Job: seal a G1-1/2 parallel thread that hand tightening alone cannot make tight.

The female port is 20 mm deep and ends at a flat shoulder, our datum. There the port is 44.85 mm in diameter and plain for 2 mm; then the thread begins. A 37 mm passage runs on through the shoulder. Narrow blind cells open in the shoulder between 42.2 and 44.8 mm diameter, with ribs between them. The nipple that screws in has a flat end and 18 mm of thread.

Water, fertiliser and farm chemicals at 6.8 bar, -30 to 70 °C, no oils. The seal must stay in the port when the coupling is shipped loose or turned over, and be easy to replace. 50,000 a year.

A flat EPDM ring between the nipple's end and the shoulder does the sealing, so the thread only has to pull. EPDM suits water and fertiliser; 60 Shore A yields to hand tightening.

Thickness follows from the nipple's reach. At 4 mm, the nipple touches after 16 mm and has squeezed the ring by a fifth at 16.8 mm, with thread to spare. A 2 mm ring would only be touched at 18 mm, when the thread is used up.

The outside is 45.3 mm, 0.45 mm over the port, so the ring grips the plain part and stays in when the coupling is turned over. The 37 mm bore matches the passage and covers the closed land inside the cells, which seals only if the nipple's bore is well under 42 mm. When squeezed it bulges a little into the flow.

With one thickness and square edges, it is die cut from strip.

CAD program (CadQuery, mm):

```python
"""Thread washer."""

import cadquery as cq

WASHER_D, WASHER_BORE, WASHER_T = 45.3, 37, 4  # a male end meets it 16 mm into the port

# Seals between the end of the pipe nipple and the shoulder
washer = (
    cq.Workplane("XY")
    .circle(WASHER_D / 2)
    .circle(WASHER_BORE / 2)
    .extrude(WASHER_T)
)

result = washer
```
